- Clamps a cable's braid, passes its pull to the plug's housing and earths it.
- Datum, mm: the housing's bearing face, which looks forward, toward the plug's nose.
- Under the braid: a hard tube 4.0 across, from 0.7 ahead of the face to 3.1 behind. Braid 0.2 thick.
- Jacket: 4.5 across, begins 3.8 behind the face.
- Housing: seat 6.0 across behind the face; a boot fills it from 4.8 behind. Ahead of the face, 7.4 across is free for 1.1.
- Conductive foam tape, 0.7 thick and 2.2 wide, fills the space to the seat and should be squeezed by about a third.
- Pull: 90 N backward.
- It slides on from the front, over the wires, before it is closed.
- 200,000 a year, indoors.

The piece must be soft enough to crimp and must conduct, so it is brass C260. At this volume it is cold formed from wire to a flanged cup, and the web is pierced out. It leaves the header straight but hard from the forming, so it is annealed soft before it is crimped on the cable.

A bore of 4.7 mm slips over the jacket, and the wall is 0.4 mm. Reaching 4.8 mm back from its flange, it also covers the first 0.9 mm of jacket.

The crimp presses a waist 0.2 mm deep and 2.2 mm long. That squeezes the braid to 0.15 mm against the hard tube, so the wires inside are spared. The waist also holds the foam, which has 0.45 mm left to the seat.

A flange 7.2 mm across and 0.6 mm thick stands ahead of the bearing face. After its 0.2 mm edge radius, 8 mm² is left to bear on the housing: 11 MPa at 90 N if the whole ring touches. The same radius under the flange eases the corner there.

CAD program (FreeCAD, mm):

```python
"""Ferrule. A crimp sleeve along z, its flange standing on z = 0

z points toward the plug's nose, and z = 0 lies 0.1 ahead of the housing's bearing face.
"""

import FreeCAD as App
import Part
from FreeCAD import Vector

play = 0.1
room_y = -2.2
screw_y = -3.9
ferrule_bore, ferrule_t, ferrule_l, ferrule_flange_d, ferrule_flange_t, ferrule_r = 4.7, 0.4, 4.8, 7.2, 0.6, 0.2
crimp_y = screw_y
crimp_l = 2.2
crimp_depth = 0.2
ferrule_y, ferrule_d = room_y + play, ferrule_bore + 2 * ferrule_t
ferrule_flange = [(ferrule_d / 2, 0), (ferrule_flange_d / 2, 0), (ferrule_flange_d / 2, ferrule_flange_t)]


def waist(d, zero_y=0.0):
    """The dip of the crimp in a diameter d: points (radius, y - zero_y), from the front backward."""
    steps = [(0, crimp_l / 2 + crimp_depth), (crimp_depth, crimp_l / 2), (crimp_depth, -crimp_l / 2), (0, -crimp_l / 2 - crimp_depth)]
    return [(d / 2 - sunk, crimp_y + ahead - zero_y) for sunk, ahead in steps]


crimped = True

outside, inside = (waist(d, ferrule_y) if crimped else [] for d in (ferrule_d, ferrule_bore))
profile = [(ferrule_d / 2, -ferrule_l), *reversed(outside), *ferrule_flange,
           (ferrule_bore / 2, ferrule_flange_t), *inside, (ferrule_bore / 2, -ferrule_l)]
wire = Part.makePolygon([Vector(r, 0, z) for r, z in profile + profile[:1]])
ferrule = Part.Face(wire).revolve(Vector(0, 0, 0), Vector(0, 0, 1), 360)

# Both circles of the flange's underside
flange_edges = [e for e in ferrule.Edges if isinstance(e.Curve, Part.Circle) and abs(e.Curve.Center.z) < 0.01]
ferrule = ferrule.makeFillet(ferrule_r, flange_edges)

result = ferrule
Part.show(result)
```
